- Job: the axle of one lid hinge on a bench-top vacuum chamber. It must come out with hand tools, so that the lid can be lifted off.
- Fork: 24 mm over its two cheeks, which are 5.5 mm thick with a 13 mm gap between them. The pin sits in slots 8.1 mm wide and 9.5 mm high, and slides down 1.2 mm whenever the chamber is evacuated.
- Lug: turns on the pin in a dry, PTFE-lined bush of 8 mm bore and 8 mm length, in the middle of the gap, between two washers.
- Access: from the outer side of the fork for the pin, and from behind for whatever keeps it in.
- Load: about 1.2 kN across the pin when the open lid is pushed against its stop.
- Surroundings: room air with some solvent and acid vapour; no oil.
- Quantity: 200 a year.

A headed pin with a clip goes in from one side and comes out without a press.

- **Material:** 303 stainless turns easily and needs no plating. Rust on the shank would wear the bush's dry lining.
- **Shank:** 7.96 mm, which runs freely in the 8 mm bush and slides in the slots.
- **Bending:** half the load acts about 7.25 mm from the middle of each cheek. That makes 600 × 7.25 = 4,350 N·mm, and on a section modulus of 49.5 mm³ it gives 88 MPa. Annealed 303 yields at about 200.
- **Head:** 12 mm across and 2 mm thick, too wide for the slot.
- **Groove:** 6 mm in diameter and 0.75 wide for a standard E-clip. It starts 24.2 mm from the head, so the pin isn't clamped on the 24 mm fork and can sink.
- **Tip:** about 2 mm of metal stays beyond the groove to back the clip, with a 0.5 mm chamfer to find the bush.

CAD program (CadQuery, mm):

```python
"""Hinge pin."""

import cadquery as cq

HINGE_W = 24
HINGE_PIN = 8
ROD_PLAY = 0.04


r, groove = (HINGE_PIN - ROD_PLAY) / 2, HINGE_W + 0.2

# with a groove for a DIN 6799 clip of 6
result = (
    cq.Workplane("XZ")
    .polyline([(0, -2), (5.6, -2), (6, -1.6), (6, 0), (r, 0), (r, groove), (3, groove), (3, groove + 0.75), (r, groove + 0.75),
               (r, groove + 2.3), (r - 0.5, groove + 2.8), (0, groove + 2.8)])
    .close()
    .revolve(360, (0, 0, 0), (0, 1, 0))
)
```
